The saddle is the moving bridge of a two-axis stage: it travels 112 mm in +x and carries the y axis. Coordinates at home, in mm.

Below: two ball carriages centred at (-168, 60) and (-168, 280), M3 on 15 x 20. A belt clamp, M3, at (-174 and -162, 247.6). On top: a 300 mm rail along y, centred at (-186, 175), twelve M3 at 25 pitch; its carriage, 27 wide, runs 3 above the saddle and stops on 4 mm pins at (-195, 30.3 and 319.7). A second belt clamp rides with it, 1 above the saddle, and sweeps x -172.9 to -160.9, y 79 to 339. Idler, M3, at (-162.5, 29). Motor below at (-162.5, 349), pilot 22, M3 on 31 square, sliding 4.5 toward the idler and 1.5 away. Cable anchor, also below, M3, at (-115, 358).

A 1.7 N heating plate stands on M3 spacers at (-135 and -42, 80 and 200). Fixed 16 mm posts rise through at (-30, 140) and (-26, 250). Sensor posts reach x -201.3. Dark chamber, 40 C. 400 a year.

The shape follows from what it must pass. At full travel the main strip's right edge, -154 at home, stands at -42. The nearer fixed post begins at -38, so 4 mm remain. The strip widens for the motor only behind y 266, beyond the second post. Two arms, 16 mm wide, reach out at y 80 and 200 to carry the heating plate and pass either side of the first post.

5 mm of 6061-T6 is enough. A quarter of the heater's weight, 0.43 N, bends an arm 112 mm long by about 0.02 mm.

It is laser cut, then countersunk, tapped and reamed in one set-up, which keeps the top rail's threads square to the carriages' holes. The carriage and clamp screws are countersunk, because a 3 mm cap head would leave no clearance under the upper carriage, and even a 1.65 mm button head would foul the belt clamp that rides 1 mm above the saddle. The motor sits in 6 mm slots for fitting and tensioning the belt. Black anodising keeps reflections down.

The model, in FreeCAD:

```python
"""Saddle."""

import FreeCAD as App
import Part
from FreeCAD import Vector
import math

CLEAR = {2: 2.4, 3: 3.4, 4: 4.5, 5: 5.5}
STAGE_T = 5
RAIL_12, CARRIAGE_12, LONG_12 = (12, 8, 3.5, 25, 3), (34.7, 27, 13, 15, 20), (45.4, 27, 13, 20, 20)
X_HOME = -168
X_RAIL_Y = (60, 280)
Y_OUT = 55
Y_TRAVEL = 240
Y_RAIL_X = -186
Y_RAIL_L = 300
PULLEY_R = 20 / math.pi
TENSION = (-4.5, 1.5)
X_MOTOR = (-26, 250)
Y_IDLER = (-162.5, 29)
Y_MOTOR = (-162.5, 349)
X_CLAMP = (X_HOME, X_MOTOR[1] - PULLEY_R)
ANCHOR_X = -115
ANCHOR_HOLE = (0, -9)
NEMA_17 = (42.3, 20, 31, 3, 22, 5)
LOWER_POSTS = [(x, y) for x in (-135, -42) for y in (80, 200)]
SINK = {2: 4.5, 3: 6.8, 4: 9}


def grid(dx, dy, about=(0, 0)):
    return [(about[0] + i * dx / 2, about[1] + j * dy / 2) for i in (-1, 1) for j in (-1, 1)]


def bore(shape, d, depth, places, sink=0):
    """Holes that run down from each place, countersunk to sink."""
    shape = shape.cut([Part.makeCylinder(d / 2, depth, Vector(x, y, -depth)) for x, y in places])
    if sink:
        h = (sink - d) / 2
        shape = shape.cut([Part.makeCone(d / 2, sink / 2, h, Vector(x, y, -h)) for x, y in places])
    return shape


def slots(shape, d, travel, depth, places):
    """Slots that run down from each place, along the y axis."""
    r, h = d / 2, travel / 2
    outline = Part.Wire([
        Part.LineSegment(Vector(r, -h, 0), Vector(r, h, 0)).toShape(),
        Part.Arc(Vector(r, h, 0), Vector(0, h + r, 0), Vector(-r, h, 0)).toShape(),
        Part.LineSegment(Vector(-r, h, 0), Vector(-r, -h, 0)).toShape(),
        Part.Arc(Vector(-r, -h, 0), Vector(0, -h - r, 0), Vector(r, -h, 0)).toShape(),
    ])
    slot = Part.Face(outline).extrude(Vector(0, 0, -depth))
    return shape.cut([slot.translated(Vector(x, y, 0)) for x, y in places])


def rail_holes(rail, length, skip=1):
    count = length // rail[3]
    return [((k - (count - 1) / 2) * rail[3], 0) for k in range(0, count, skip)]


Y_STOPS = [(Y_RAIL_X - 9, Y_OUT + Y_TRAVEL / 2 + s * (Y_TRAVEL + LONG_12[0] + 4) / 2) for s in (-1, 1)]
Y_RAIL_HOLES = [(Y_RAIL_X - v, Y_OUT + Y_TRAVEL / 2 + u) for u, v in rail_holes(RAIL_12, Y_RAIL_L)]
X_CARRIAGE_HOLES = [p for y in X_RAIL_Y for p in grid(*CARRIAGE_12[3:], (X_HOME, y))]
CLAMP_HOLES = [(-6, 4), (6, 4)]


def motor_seat(shape, x, y):
    middle, travel = (x, y + sum(TENSION) / 2), TENSION[1] - TENSION[0]
    shape = slots(shape, NEMA_17[4] + 0.5, travel, STAGE_T, [middle])
    return slots(shape, 3.6, travel, STAGE_T, grid(NEMA_17[2], NEMA_17[2], middle))


left, right, (x, y), wing = Y_RAIL_X - 14, X_HOME + 14, Y_MOTOR, ANCHOR_X + 9
plan = [(left, 20), (right, 20)]
for end, middle in LOWER_POSTS[2:]:  # arms for the lower heating plate
    plan += [(right, middle - 8), (end + 8, middle - 8), (end + 8, middle + 8), (right, middle + 8)]
plan += [(right, y - 83), (x + 22, y - 83), (x + 22, y - 11), (wing, y - 11), (wing, y + 24), (left, y + 24)]
outline = Part.makePolygon([Vector(px, py, -STAGE_T) for px, py in plan + plan[:1]])
saddle = Part.Face(outline).extrude(Vector(0, 0, STAGE_T))
saddle = saddle.makeFillet(3, [e for e in saddle.Edges if e.BoundBox.ZLength > STAGE_T / 2])

saddle = motor_seat(saddle, x, y)
clamp_holes = [(X_CLAMP[0] + px, X_CLAMP[1] + py) for px, py in CLAMP_HOLES]
saddle = bore(saddle, CLEAR[3], STAGE_T, X_CARRIAGE_HOLES + clamp_holes, sink=SINK[3])
saddle = bore(saddle, 4, STAGE_T, Y_STOPS)
anchor_hole = (ANCHOR_X + ANCHOR_HOLE[0], Y_MOTOR[1] - ANCHOR_HOLE[1])  # the anchor is under the saddle, facing down
saddle = bore(saddle, 3, STAGE_T, Y_RAIL_HOLES + LOWER_POSTS + [Y_IDLER, anchor_hole])

result = saddle
Part.show(result)
```
